The last joint of a wafer robot turns a thin ceramic blade, and this piece joins the two. On one side is the joint's output, a 50 mm face with a 14 mm bore and three M5 threads, 12 mm deep, on a 36 mm circle. On the other is the blade, 2 mm thick and 60 mm wide. It begins 40 mm from the joint's axis and has two clearance holes for M4 at 50 mm, 18 mm either side of its centre line; its underside lies 10 mm above the output. Blade and wafer together weigh about 165 g, the wafer's centre lying 330 mm out, and they move gently, at 0.2 g. It works in high vacuum over bare wafers. Twelve a year.

The load is tiny: the blade's two screws hold down a couple of newtons on a long lever. What counts is a flat seat, because any tilt is multiplied at the wafer, 330 mm away. So this is one milled piece of 6061, 10 mm thick, with both faces machined parallel.

Its outline follows the joint with 30 mm corners at the back and runs straight to 60 mm in front, which gives the blade 20 mm of support. It is 64 mm wide, 2 mm more than the blade on each side.

The three M5 screws sit in 10 mm counterbores that leave a 4 mm floor, so their heads stay below the top face. The M4 holes are tapped right through the plate, which avoids loose nuts above the wafers and leaves no blind hole in it to trap air. The joint's own M5 threads are blind, so the three M5 screws must be vented ones, drilled through their length, or they would shut air in below them. A 14 mm hole continues the joint's bore.

The model, in CadQuery:

```python
"""Wrist plate."""

import cadquery as cq

CLEAR = {3: 3.4, 4: 4.5, 5: 5.5, 6: 6.6, 8: 9, 10: 11, 12: 13.5, 16: 17.5, 20: 22}
HAND_T = 10
BLADE_HOLES = [(50, -18), (50, 18)]
WIRE_BORE = 14
CENTRE = [(0, 0)]


def output_seat(plate, thick):
    """Counterbored holes over the joint's output, and the hole that continues its bore."""
    return (
        plate.faces(">Z")
        .workplane(origin=(0, 0, thick))
        .polarArray(36 / 2, 60, 360, 3)
        .cboreHole(CLEAR[5], 10, thick - 4)
        .pushPoints(CENTRE)
        .hole(WIRE_BORE)
    )


def make_wrist_plate():
    plate = (
        cq.Workplane("XY")
        .moveTo(14, 0)
        .rect(92, 64)
        .extrude(HAND_T)
        .edges("|Z and <X")
        .fillet(30)
        .edges("|Z and >X")
        .fillet(4)
    )
    return output_seat(plate, HAND_T).pushPoints(BLADE_HOLES).hole(4)


result = make_wrist_plate()
```
